Boxes of up to 100 kg in all ride on a robot's painted steel deck and must not slide or rattle, nor may a spilled drink run down beside the mast into the electronics. With the drive axle as datum, the deck is 452 mm wide and reaches from 343 mm ahead to 337 mm behind. The mast's foot stands in it, 6 mm above the deck plate: 216 mm wide from 325 to 228 mm ahead, and 156 mm wide from 325 mm ahead to the front edge. The deck plate clears the foot by 1 mm. Eight screw heads, 9.5 mm across and 2.75 mm high, lie on the plate 125 mm either side of the centre, at 300 and 88 mm ahead and 92 and 304 mm behind. They are undone for service. 300 a year.

Grip and a soft seal both point to rubber. I choose NBR because it stands oil from boxes and floors, and cut it from adhesive-backed sheet, so it needs no mould and no separate glue.

The thickness follows from the screw heads: 3 mm puts them 0.25 mm below the surface, where boxes slide over them. The eight holes are 11 mm, which lets the heads pass and leaves the screws free for service.

The outer edge follows the deck. Round the mast's foot, the cut-out is 0.3 mm tighter than the foot on every side, so the rubber presses on it and bridges the 1 mm gap in the steel. The cut-out is open at the front, so the deck can be lifted and drawn back with the facing on it while the mast stands.

The part in CadQuery (millimetres):

```python
"""Deck facing."""

import cadquery as cq

PLATE = 3


def both(*places):
    """Each place on the right, and its mirror image on the left."""
    return [(side * x, *rest) for x, *rest in places for side in (-1, 1)]


HALF = 235
FRONT = -352
CORNER_R = 30
REAR = 346
BOW, BOW_X, BOW_R = 30, 125, 540
SEAM_Y, SEAM = -105, 1.5  # the body's front and rear covers meet here
DECK_INSET, FACING_T = 9, 3
FACING_GRIP = 0.3
RAIL_X = 110
RAIL_Y = 2
FLANGE_HOLE, DECK_SCREWS_Y = 15, (-302, -90, 90, 302)  # the deck screws' places, from the two rails under the deck that hold their nuts
DECK_SCREWS = both(*[(RAIL_X + FLANGE_HOLE, RAIL_Y + y) for y in DECK_SCREWS_Y])
MAST_W = 150
FOOT_W = 216
FOOT_Y = (-342, -325, -228)


def outline(*corners):
    """A plate of the facing's thickness through corners (x, y) or (x, y, radius)."""
    plate = cq.Workplane("XY").polyline([corner[:2] for corner in corners]).close().extrude(FACING_T)
    for x, y, radius in (corner for corner in corners if len(corner) == 3):
        plate = plate.edges(cq.selectors.NearestToPointSelector((x, y, FACING_T / 2))).fillet(radius)
    return plate


def beside(path, distance):
    """The path that runs at this distance to the left of the given one."""
    ways = [(cq.Vector(b) - cq.Vector(a)).normalized() for a, b in zip(path, path[1:])]
    lefts = [cq.Vector(-way.y, way.x) for way in ways]
    moved = [cq.Vector(p) + (a + b) * (distance / (1 + a.dot(b))) for p, a, b in zip(path, lefts[:1] + lefts, lefts + lefts[-1:])]
    return [(p.x, p.y) for p in moved]


FRONT_PATH = [(-HALF, SEAM_Y), (-HALF, FRONT + BOW), (-BOW_X, FRONT), (BOW_X, FRONT), (HALF, FRONT + BOW), (HALF, SEAM_Y)]
REAR_PATH = [(HALF, SEAM_Y + SEAM), (HALF, REAR), (-HALF, REAR), (-HALF, SEAM_Y + SEAM)]


def front_corners(inset, corner=CORNER_R):
    """The body's front outline, set in by inset."""
    path = beside(FRONT_PATH, inset)
    return [path[0], *[(*p, max(r - inset, 8)) for p, r in zip(path[1:-1], (corner, BOW_R, BOW_R, corner))], path[-1]]


def rear_corners(inset):
    """The body's rear outline, set in by inset."""
    path = beside(REAR_PATH, inset)
    return [path[0], *[(*p, max(CORNER_R - inset, 8)) for p in path[1:-1]], path[-1]]


def plan(inset):
    """The body seen from above, set in by inset."""
    return outline(*front_corners(inset)[1:-1], *rear_corners(inset)[1:-1])


def deck_outline(play):
    """The deck reaches round the mast's foot with this play, and so lifts off while the mast stands."""
    tongue, ear, heel = MAST_W / 2 + PLATE + play, FOOT_W / 2 + play, FOOT_Y[2] + play
    half = [(tongue, FRONT), (tongue, FOOT_Y[1] - play, 4 - play), (ear, FOOT_Y[1] - play, 10 + play), (ear, heel, 10 + play)]
    return plan(DECK_INSET).cut(outline(*half, *[(-x, *rest) for x, *rest in half[::-1]]))


result = (
    deck_outline(-FACING_GRIP)
    .faces(">Z")
    .workplane(origin=(0, 0, 0))
    .pushPoints(DECK_SCREWS)
    .hole(11)  # the screws' heads lie in these, below the surface
)
```
